This is the first gear of a small toy's wheel drive, fixed to a motor that turns at up to 30,000 rpm and stalls at 0.4 mN m. Measured from the motor's face, the 0.8 mm shaft ends at 2.0 mm and has a fine straight knurl. The mating wheel has 29 teeth of module 0.4, 20° pressure angle and a profile shift of −0.3; its axis is 7.6 mm away and its teeth lie from 0.4 to 2.0 mm. The housing leaves a 4.9 mm bore for the first 1.0 mm, and a lid begins at 2.3 mm with a 3.4 mm hole through it. The drive is greased, should run quietly and is never serviced. 400,000 pieces a year.

The centre distance settles the tooth count: 0.4 × (z + 29) / 2 = 7.6 gives nine. So few teeth are weak at the root, so I shift the profile by +0.3, which matches the wheel's −0.3. The tips are cut 0.08 mm short; this leaves a land of about 0.2 mm where full-height teeth would come nearly to a point. The tip diameter of 4.48 mm passes the housing bore.

Stall puts only 0.4 / 1.8 = 0.22 N on a tooth, so moulded acetal is strong enough. It also runs more quietly than brass.

The bore is 0.79 mm and is pressed over the knurl. It is blind: a cap 0.8 mm thick stops the shaft's end, so the press sets the gear's position without a gauge. At 2.4 mm across, the cap turns freely in the lid's hole. Teeth 1.7 mm long cover the wheel's full 1.6 mm in its nominal position.

The part in OpenSCAD (millimetres):

```openscad
// Pinion. It is pressed on until the shaft meets its cap.
//
// z = 0 is the shaft's end, 2.0 from the motor's face, and z runs towards the motor.

$fn = 96;

MODULE = 0.4;
PINION_TEETH = 9;
SHIFT = 0.3;
BACKLASH = 0.08;
PRESSURE_ANGLE = 20;
MOTOR_SHAFT_D = 0.8;
PINION_W = 1.7;
PINION_CAP = 0.8;
SHAFT_PRESS = 0.01;
eps = 0.01;

function at(r, a) = r * [cos(a), sin(a)];
function involute(a) = tan(a) - a * PI / 180;

// The arc through three points, as a list of points.
function arc(p, steps = 12) =
    let (
        u = p[1] - p[0],
        v = p[2] - p[0],
        uu = u * u,
        vv = v * v,
        centre = p[0] + [v.y * uu - u.y * vv, u.x * vv - v.x * uu] / (2 * cross(u, v)),
        from = p[0] - centre,
        to = p[2] - centre,
        start = atan2(from.y, from.x),
        sweep = atan2(cross(from, to), from * to)
    )
    [for (i = [0:steps]) centre + at(norm(from), start + sweep * i / steps)];

// Involute teeth, with a gap at +x and a tooth at -x.
module teeth(count) {
    pitch = MODULE * count / 2;
    base = pitch * cos(PRESSURE_ANGLE);
    tip = pitch + MODULE * (1 + SHIFT - 0.2);
    root = pitch - MODULE * (1.25 - SHIFT);
    middle = (base + tip) / 2;
    step = 360 / count;

    // Half of a tooth's angle at radius r.
    function half(r) = 180 / PI * (
        (PI / 2 + 2 * SHIFT * tan(PRESSURE_ANGLE) - BACKLASH / MODULE / 2) / count
        + involute(PRESSURE_ANGLE) - involute(acos(min(base / r, 1))));

    polygon([
        for (k = [0:count - 1])
            let (mid = (k + 0.5) * step)
            each [
                at(root, mid - half(root)),
                each arc([for (r = [base, middle, tip]) at(r, mid - half(r))]),
                each arc([for (r = [tip, middle, base]) at(r, mid + half(r))]),
                at(root, mid + half(root))
            ]
    ]);
}

// A blind bore with its floor at z = 0 and a lead-in at its mouth.
module bore(d, depth) {
    rotate_extrude()
        polygon([
            [0, 0],
            [d / 2, 0],
            [d / 2, depth - 0.3],
            [d / 2 + 0.12, depth],
            [d / 2 + 0.12, depth + eps],
            [0, depth + eps]
        ]);
}

difference() {
    union() {
        linear_extrude(PINION_W)
            teeth(PINION_TEETH);
        translate([0, 0, -PINION_CAP])
            cylinder(d = 2.4, h = PINION_CAP + eps);
    }
    bore(MOTOR_SHAFT_D - SHAFT_PRESS, PINION_W);
}
```
